Users of an indexing head read the spindle's angle from a ring that turns with it.

What it fits: a ground seat on the spindle, 205.09 mm in diameter and 12.5 mm wide, with a 212 mm shoulder at its front end. The seat's rear end runs against the fixed body, which the ring must not touch.

What it is read against: a fixed vernier just behind the ring, with its surface 107 mm from the spindle axis. The vernier needs single-degree lines all round that reach the ring's rear edge, with every fifth easy to pick out.

The ring is never adjusted; it must stay put for life under knocks and coolant. Zeroing is done at the vernier, with the spindle latched in one of its 24 notches, 15° apart; the vernier shifts only 1.5 mm either way. A dowel hole in the spindle's rear end lies in line with a notch. Make 600 a year.

Nothing ever has to move this ring, so I hold it by shrinkage alone and save screws. Its bore is ground to 205 mm, 0.09 mm under the seat. The hoop stress is about 210,000 × 0.09 / 205 = 92 MPa, easy for C45. Warming the ring by 100 °C opens it by about 0.25 mm, enough to drop it on against the shoulder. It can't be turned once it grips, and the vernier's 1.5 mm is only 0.8° at this radius. So the ring goes on with its zero, the line marked 0, in line with the dowel hole.

The outside is 214 mm, level with the vernier. The wall is then 4.5 mm. A width of 12 mm on the 12.5 mm seat leaves 0.5 mm to the body.

It is turned from tube. The 360 lines lie 1.87 mm apart, so I keep them to 0.15 mm wide. They start at the rear edge and are 3 mm long, every fifth one 4.5 mm. The edges are broken by only 0.3 mm so that the lines still reach the vernier. Satin chrome keeps them readable and stops rust.

Figures from 0 to 350 are engraved at every tenth degree. Without them the 72 long lines would all look alike, and an angle could only be found by counting. The figures are 3 mm high, in the 7 mm of width left in front of the long lines. Their feet are toward the lines, and the numbers rise to the right. The widest number takes about 6 mm of the 18.7 mm from one to the next. Straight strokes, 0.3 mm wide and 0.2 mm deep, are enough for them.

CAD program (build123d, mm):

```python
"""Degree ring. z runs rearward from the face that meets the spindle's shoulder, so the lines start at the top."""

from math import radians, tan
from build123d import *

EDGE = 0.5
TICK_W, TICK_VEE, TICK_SHORT, TICK_LONG = 0.15, 60, 3, 4.5
TICK_DEEP = TICK_W / 2 / tan(radians(TICK_VEE / 2))


def steps(z, *lands, bore=False, edge=EDGE):
    """The outline (r, z) of a shaft or bore from z upward, edges broken. A land is (d, end) or a cone (d, d, end)."""
    air = 1000 if bore else 0
    corners, outline = [Vector(air, z)], []
    for *d, end in lands:
        corners += [p for p in (Vector(d[0] / 2, z), Vector(d[-1] / 2, end)) if p != corners[-1]]
        z = end
    corners.append(Vector(air, z))
    for a, b, c in zip(corners, corners[1:], corners[2:]):
        u, v = (b - a).normalized(), (c - b).normalized()
        outline += [b - u * edge, b + v * edge] if u.cross(v).Z * (-1 if bore else 1) > 0.9 else [b]
    return [(round(p.X, 4), round(p.Y, 4)) for p in outline]


SCALE_D = 214
SCALE_W = 12
SCALE_SEAT = 205
SCALE, SCALE_BORE = steps(0, (SCALE_D, SCALE_W), edge=0.3), steps(0, (SCALE_SEAT, SCALE_W), bore=True)
SCALE_TICKS = [(k, TICK_SHORT if k % 5 else TICK_LONG) for k in range(360)]
# The digits 0 to 9 in straight strokes; each stroke joins two keys of a number pad with 7, 8, 9 at the top
FIGURES = ["79 93 31 17", "82", "79 96 64 41 13", "79 93 31 46", "74 46 93",
           "97 74 46 63 31", "97 71 13 36 64", "79 93", "79 93 31 17 46", "64 47 79 93 31"]
FIGURE_WIDE, FIGURE_H, FIGURE_W, FIGURE_DEEP = 1.7, 3, 0.3, 0.2  # a digit's width and height, its stroke's width and depth
FIGURE_Z, FIGURE_STEP = 4, 1.2  # the middle of the digits' height, and the degrees between digits of one number


def turned(outside, bore=None, mode=Mode.ADD, at=(0, 0)):
    with BuildSketch(Plane.XZ) as half:
        Polygon(*outside, *(bore or [(0, outside[0][1]), (0, outside[-1][1])])[::-1], align=None)
    revolve(Pos(*at) * half.sketch, Pos(*at).z_axis, mode=mode)


def engrave(d, top, ticks):
    for length in (TICK_SHORT, TICK_LONG):
        with BuildSketch(Plane.XY.offset(top)) as lines, Locations([Rot(0, 0, a) * Pos(d / 2, 0) for a, size in ticks if size == length]):
            Polygon((-TICK_DEEP, 0), (TICK_DEEP, -TICK_W), (TICK_DEEP, TICK_W), align=None)
        extrude(lines.sketch, -length, mode=Mode.SUBTRACT)


def figure_planes(digit):
    """The floors of a digit wherever it stands on the ring, with its feet toward the lines."""
    floor = Location(Plane((SCALE_D / 2 - FIGURE_DEEP, 0, FIGURE_Z), (0, -1, 0), (1, 0, 0)))
    return [Plane(Rot(0, 0, -angle - FIGURE_STEP * (k - (len(str(angle)) - 1) / 2)) * floor)
            for angle in range(0, 360, 10) for k, each in enumerate(str(angle)) if each == str(digit)]


def figure(strokes):
    across, rise = (FIGURE_WIDE - FIGURE_W) / 2, (FIGURE_H - FIGURE_W) / 2
    for ends in strokes.split():
        (x0, y0), (x1, y1) = [((int(key) - 1) % 3 * across - across, (int(key) - 1) // 3 * rise - rise) for key in ends]
        with Locations(((x0 + x1) / 2, (y0 + y1) / 2)):
            Rectangle(abs(x1 - x0) + FIGURE_W, abs(y1 - y0) + FIGURE_W)


with BuildPart() as part:
    turned(SCALE, SCALE_BORE)
    engrave(SCALE_D, SCALE_W, SCALE_TICKS)
    for digit, strokes in enumerate(FIGURES):
        with BuildSketch(*figure_planes(digit)):
            figure(strokes)
        extrude(amount=2 * FIGURE_DEEP, mode=Mode.SUBTRACT)

result = part.part
```
